An easel's shelf hangs from a vertical Tr16 lead screw. This part carries the screw's bronze nut and rests, greased, on a fixed plate. All positions are from the screw's axis.

- Nut: flange 48 mm across and 12 mm thick, 6 mm holes on a 38 mm circle, held by M5 × 20 screws from above
- Fixed plate: 76.2 mm wide and 6.35 mm thick, reaching 16 mm behind the axis, with a 32 mm slot open to the rear for the lead screw
- The plate has two 12 mm holes, 27 mm to either side
- Two shoulder screws from below, 6 mm shoulder 10 mm long with 9.5 mm of M5 thread, pass through these holes with 3 mm thick washers
- Must shift 3 mm every way without overhanging the plate's sides, but not turn with the screw
- A 25.4 mm collar on the screw meets the underside at the end of travel
- Load 600 N downwards; 300 a year

The carrier must slide on its plate yet carry 600 N across the slot. I saw it from mild steel flat bar, 38.1 × 9.5 mm, drill and tap it in a jig, and blacken it.

At 70 mm long it can shift 3 mm sideways and still stay within the 76.2 mm plate. Treated as a beam over the 32 mm slot, its section beside the central hole sees about 16 MPa. The thickness takes the full 9.5 mm thread of the shoulder screws and 8 mm of the nut's screws.

The 18 mm hole clears the lead screw but leaves a ring of steel for the 25.4 mm collar to stop against. Four M5 threads lie on one line, at 19 mm for the nut and 27 mm for the shoulder screws. The shoulders leave 0.65 mm of lift, so the carrier floats but cannot turn with the screw or come off.

The part in FreeCAD (millimetres):

```python
"""Nut carrier. It floats, greased, on the nut plate; two shoulder screws, loose in the plate, keep it from turning and from lifting off."""

import FreeCAD as App
import Part
from FreeCAD import Vector

INCH = 25.4  # tube, bar and sheet come in inch sizes
NUT_PCD = 38
NUT_SCREWS = (-NUT_PCD / 2, NUT_PCD / 2)
CARRIER_L, CARRIER_W, CARRIER_T, CARRIER_HOLE = 70, 1.5 * INCH, 3 / 8 * INCH, 18
FLOAT_SCREWS = (-27, 27)

carrier = Part.makeBox(CARRIER_L, CARRIER_W, CARRIER_T, Vector(-CARRIER_L / 2, -CARRIER_W / 2, 0))
holes = [Part.makeCylinder(CARRIER_HOLE / 2, CARRIER_T + 2, Vector(0, 0, -1))]
for x in NUT_SCREWS + FLOAT_SCREWS:
    holes.append(Part.makeCylinder(5 / 2, CARRIER_T + 2, Vector(x, 0, -1)))  # M5
carrier = carrier.cut(holes)

result = carrier
Part.show(result)
```
